Three motor phases have to pass through the steel wall of a vacuum housing. Design the insulating body that holds their copper studs and closes the port.

- Port: 76 mm bore in a flat, round face 122 mm across, which is the datum. The wall is 37 mm thick at the port's axis.
- Housing threads: six M6 on a 104 mm circle, for bolts with 14 mm washers. Midway between them, three M4 take a terminal box on the body.
- Studs: 16 mm thick, with a 24 mm collar outside, and a groove and a flat in the length to be held. They take M12 nuts.
- Voltage: up to 600 V. Inside, no metal may stay bare; the studs' inner ends are coated up to the body.
- Surface path from stud to earthed metal outside: 14 mm or more.
- Outside is air at 1 bar.
- 300 a year.

Epoxy is cast under vacuum round the three studs, so it insulates, seals and holds them in one piece without bubbles. It fills the studs' grooves against pull and their flats against the nuts' torque.

The studs stand on a 46 mm circle, each midway between two M6 bolts. From collar to washer that leaves 15 mm of surface. In line with a bolt it would be 52 - 23 - 12 - 7 = 10 mm, too little.

In the port each stud passes 7 mm from the housing, so a 34 mm plug of resin covers it, and the coating takes over 3 mm short of the inner wall.

The flange is 120 mm across. Its inner face has a groove 2.3 mm deep for an O-ring of 84 x 3 mm, squeezed by 0.7 mm.

Plug and flange both taper away from that face, so a simple two-part mould opens at the flange's rim, clear of the seal.

CAD program (build123d, mm):

```python
"""Power bushing."""

import math
from build123d import *

CLEAR = {3: 3.4, 4: 4.5, 5: 5.5, 6: 6.6, 8: 9, 10: 11, 12: 13.5, 16: 17.5}
POWER_PORT = 76
POWER_FLANGE = 20
POWER_SCREWS = (104, 6)
POWER_STUDS = (46, 3, 90)
STUD_D, STUD_COLLAR, STUD_FACE, STUD_TIP, STUD_TAIL, STUD_KEY, BUSHING_END = 16, 24, 35, 58, -62, 3, -34
STUD_PALM, STUD_PALM_L, STUD_SCREW, STUD_FLAT, STUD_FLAT_Z = 2, 22, -52, 6, (-26, -10)  # the flats' heights count from the axis
BOX_SCREWS = (POWER_SCREWS[0], 3, 30)
ORIGIN = [(0, 0)]
UP = (Align.CENTER, Align.CENTER, Align.MIN)


def circle(d, n, start=0):
    turns = [math.radians(start + k * 360 / n) for k in range(n)]
    return [(d / 2 * math.cos(t), d / 2 * math.sin(t)) for t in turns]


def rod(d, z0, z1, at=ORIGIN, on=Location(), mode=Mode.ADD):
    with Locations(*[on * Pos(x, y, min(z0, z1)) for x, y in at]):
        Cylinder(d / 2, abs(z1 - z0), align=UP, mode=mode)


def bore(d, z0, z1, at=ORIGIN, on=Location()):
    rod(d, z0, z1, at, on, Mode.SUBTRACT)


def slab(w, h, z0, z1, at=ORIGIN, r=0, on=Location(), mode=Mode.ADD):
    with BuildSketch(Plane(on * Pos(0, 0, z0)), mode=Mode.PRIVATE) as outline:
        with Locations(*at):
            RectangleRounded(w, h, r) if r else Rectangle(w, h)
    extrude(outline.sketch, amount=z1 - z0, mode=mode)


def window(w, h, z0, z1, at=ORIGIN, r=0, on=Location()):
    slab(w, h, z0, z1, at, r, on, Mode.SUBTRACT)


def turned(*profile, on=Location(), mode=Mode.ADD):
    """A profile of (radius, z) revolved about z; a third number rounds that corner."""
    with BuildSketch(Plane(on * Plane.XZ.location), mode=Mode.PRIVATE) as section:
        Polygon(*[corner[:2] for corner in profile], align=None)
        for r, z, size in (corner for corner in profile if len(corner) > 2):
            fillet(section.vertices().sort_by_distance((r, z))[0], size)
    revolve(section.sketch, axis=Axis.Z.located(on), mode=mode)


def ring(outer, inner, z0, z1, edge=0, mode=Mode.ADD):
    a, b = inner / 2, outer / 2
    if edge:
        turned((a, z0 + edge), (a + edge, z0), (b - edge, z0), (b, z0 + edge), (b, z1 - edge), (b - edge, z1), (a + edge, z1), (a, z1 - edge), mode=mode)
    else:
        turned((a, z0), (b, z0), (b, z1), (a, z1), mode=mode)


STUD_SEAT = Pos(0, STUD_PALM, STUD_SCREW) * Rot(-90, 0, 0)


def make_power_stud():  # stud M12 outside; inside, the motor lead's lug is screwed to the flat at its end
    r, collar = STUD_D / 2, STUD_COLLAR / 2
    with BuildPart() as stud:
        turned((0, STUD_TAIL), (r - 0.5, STUD_TAIL), (r, STUD_TAIL + 0.5), (r, POWER_FLANGE), (collar, POWER_FLANGE), (collar, STUD_FACE - 0.5), (collar - 0.5, STUD_FACE),
               (6, STUD_FACE, 0.4), (6, STUD_TIP - 1.2), (4.8, STUD_TIP), (0, STUD_TIP))
        Torus(r, STUD_KEY / 2, mode=Mode.SUBTRACT)
        window(STUD_D, STUD_D, *STUD_FLAT_Z, [(0, STUD_FLAT + r)])  # holds the nut's torque in the resin
        window(STUD_D, STUD_D, STUD_TAIL, STUD_TAIL + STUD_PALM_L, [(0, STUD_PALM + r)])
        bore(8, -STUD_D, 0, on=STUD_SEAT)
    return stud.part


stud = make_power_stud()
with BuildPart() as bushing:
    turned((0, BUSHING_END), (POWER_PORT / 2 - 1.5, BUSHING_END), (POWER_PORT / 2 - 0.5, 0), (60, 0), (59.5, POWER_FLANGE), (0, POWER_FLANGE))
    ring(92, 84, 0, 2.3, mode=Mode.SUBTRACT)
    bore(CLEAR[6], 0, POWER_FLANGE, circle(*POWER_SCREWS))
    bore(CLEAR[4], 0, POWER_FLANGE, circle(*BOX_SCREWS))
    with Locations(*circle(*POWER_STUDS)):
        add(stud, mode=Mode.SUBTRACT)

result = bushing.part
```
